The nose closes the front of a delivery drone's pod and is opened by hand at every battery change. 20 a year.

Datum: mouth plane of the pod, centre line, belly surface. Sizes in mm.
- Pod: 190 wide, 166 high, corner radius 6, wall 1.2.
- Hinge forks at 55 each side, slots 9.6 wide, 3 mm pins; axis 1 behind the mouth, 172 above the belly.
- Catch under the belly: 10 wide, 3.3 deep, its holding face 22 behind the mouth.
- A foam gasket, 3 thick and 3 wide, 192.8 × 168.8 outside, seals on the pod's edge and is squeezed to 2.
- Batteries stand 8 out of the mouth, 168 wide, from 17 to 133 up. Their pull loops reach 26 out, at 46 and 104 up; their leads 16, up to 127.
- Must swing up until it rests on the roof.
- Airflow 20 m/s, rain, −10 to 40 °C.

The shape is a hollow pyramid with hinge lugs, gasket seat and latch in one piece. At 20 a year that suits sintered PA12, with no mould to pay for.

It runs from the pod's section to a blunt 16 × 12 end, 80 ahead of the mouth, and so covers the pull loops. The wall grows from about 1.2 at the rim to 2.2 near the point, where knocks land.

A spigot enters the pod by 6 with 0.4 of play all round. Its last 3 taper by 0.8, so it finds the mouth as the nose swings down. Outside it, a band 1.4 proud carries the gasket, 2 from the pod's edge.

Two lugs, 9 wide, fit the forks. Below, a tongue 22 wide and 2 thick runs 1.8 under the belly, and its window hooks 1.5 over the catch. A finger pulls it down to open. Bent by 1.5 over 24, it strains 1.5 × 2 × 1.5/24² = 0.8 per cent, which nylon stands repeatedly.

The part in FreeCAD (millimetres):

```python
"""Nose, in its place on the aircraft: x to port, y aft, z up. The mouth plane is at y = -190, the belly at z = -126.

The door in the code is the pod's tail door, which has the same rim.
"""

import math

import FreeCAD as App
import Part
from FreeCAD import Vector

POD_W, POD_Z, POD_Y, POD_R, WALL = 190, (-126, 40), (-190, 316), 6, 1.2
POD_H = POD_Z[1] - POD_Z[0]
POD_MID = sum(POD_Z) / 2
NOSE_L = 80
NOSE_TIP = (16, 12)
SPIGOT = 6
SPIGOT_WALL = 1.6
SPIGOT_PLAY = 0.4
SPIGOT_LEAD = (3, 0.8)
COVER_BAND = (3, 1.4)
COVER_AXIS, COVER_HINGES, COVER_KNUCKLE, COVER_LUG, COVER_PIN = (-1, 46), 110, 7, 9, (3, 20)  # out from the mouth, and z; nose and door both swing up
TONGUE_W = 22
TONGUE_T = 2
TONGUE_GAP = 1.8
TONGUE_L = 28
BARB_W = 10
BARB_AT = 22
BARB_L = 9
GASKET_GAP = 2
PORT, AFT = Vector(1, 0, 0), Vector(0, 1, 0)


def about(middle, size):
    return middle - size / 2, middle + size / 2


def block(xs, ys, zs):
    """A box between limits."""
    limits = (xs, ys, zs)
    return Part.makeBox(*[abs(b - a) for a, b in limits], Vector(*[min(pair) for pair in limits]))


def rounded(y, width, height, radius):
    """A rectangle with rounded corners, across the aircraft at y."""
    arcs = []
    for u, v, start in ((-1, -1, 180), (1, -1, 270), (1, 1, 0), (-1, 1, 90)):
        x, z = u * (width / 2 - radius), POD_MID + v * (height / 2 - radius)
        arcs.append([Vector(x + radius * math.cos(math.radians(start + turn)), y, z + radius * math.sin(math.radians(start + turn)))
                     for turn in (0, 45, 90)])
    edges = []
    for arc, following in zip(arcs, arcs[1:] + arcs[:1]):
        edges.append(Part.Arc(*arc).toShape())
        edges.append(Part.LineSegment(arc[2], following[0]).toShape())
    return Part.Wire(edges)


def pod_section(y, inset=0, size=(POD_W, POD_H), radius=POD_R):
    return rounded(y, size[0] - 2 * inset, size[1] - 2 * inset, max(radius - inset, 1))


def side_profile(points, mouth, out, xs):
    """A prism across the aircraft; its points are given outward from a mouth of the pod, and by their z."""
    corners = [Vector(xs[0], mouth + out.y * u, z) for u, z in points]
    return Part.Face(Part.makePolygon(corners + corners[:1])).extrude(PORT * (xs[1] - xs[0]))


def cover_axis(mouth, out, x):
    return Vector(x, mouth + out.y * COVER_AXIS[0], COVER_AXIS[1])


MOUTHS = ((POD_Y[0], -AFT), (POD_Y[1], AFT))  # of nose and door, and the way out of each
RIM_BACK = GASKET_GAP + COVER_BAND[0]  # from the mouth
SPIGOT_BORE = WALL + SPIGOT_PLAY + SPIGOT_WALL  # from the pod's outside


def cover_rim(cover, mouth, out):
    """On nose or door: the band that carries the gasket, the tapered spigot, both hinge lugs and the latch's tongue."""
    (u, z), (belly, roof), (lead, taper) = COVER_AXIS, POD_Z, SPIGOT_LEAD
    top, under = belly - TONGUE_GAP, belly - TONGUE_GAP - TONGUE_T
    band = Part.Face(pod_section(mouth + out.y * GASKET_GAP, -COVER_BAND[1])).extrude(out * COVER_BAND[0])
    spigot = Part.makeLoft([pod_section(mouth + out.y * at, WALL + SPIGOT_PLAY + inset)
                            for at, inset in ((GASKET_GAP, 0), (lead - SPIGOT, 0), (-SPIGOT, taper))], True, True)
    cover = cover.fuse(band).removeSplitter().fuse(spigot).removeSplitter()
    for x in about(0, COVER_HINGES):
        lug = side_profile(((u, z - 3), (GASKET_GAP, roof + 2), (GASKET_GAP, roof - 7), (10, roof - 7), (10, roof), (u + 2.1, z + 2.7)), mouth, out, about(x, COVER_LUG))
        start = cover_axis(mouth, out, x - COVER_LUG / 2)
        knuckle = Part.makeCylinder(COVER_KNUCKLE / 2, COVER_LUG, start, PORT)
        pin = Part.makeCylinder((COVER_PIN[0] + 0.3) / 2, COVER_LUG, start, PORT)
        cover = cover.fuse(lug).fuse(knuckle).removeSplitter().cut(pin)
    tongue = side_profile(((RIM_BACK, belly), (GASKET_GAP, belly), (GASKET_GAP, top), (-TONGUE_L, top), (-TONGUE_L - 6, top - 4), (-TONGUE_L - 5, under - 3.6),
                           (0.6 - TONGUE_L, under), (RIM_BACK, under)), mouth, out, about(0, TONGUE_W))
    catch = block(about(0, BARB_W + 1), (mouth - out.y * (BARB_AT + 0.2), mouth - out.y * (BARB_AT - BARB_L - 4)), (top, under))
    bore = Part.Face(pod_section(mouth - out.y * SPIGOT, SPIGOT_BORE)).extrude(out * (SPIGOT + RIM_BACK))
    return cover.fuse(tongue).removeSplitter().cut(catch).cut(bore).removeSplitter()


def make_nose():
    y = POD_Y[0]
    nose = Part.makeLoft([pod_section(y - RIM_BACK), pod_section(y - NOSE_L, size=NOSE_TIP, radius=5)], True, True)
    nose = nose.makeFillet(3, [e for e in nose.Edges if e.CenterOfMass.y < y - NOSE_L + 0.01])
    nose = cover_rim(nose, *MOUTHS[0])
    inside = Part.makeLoft([pod_section(y - RIM_BACK, 1.8), pod_section(y - NOSE_L + 3, size=NOSE_TIP, radius=4)], True, True)
    return nose.cut(inside).removeSplitter()


result = make_nose()
Part.show(result)
```
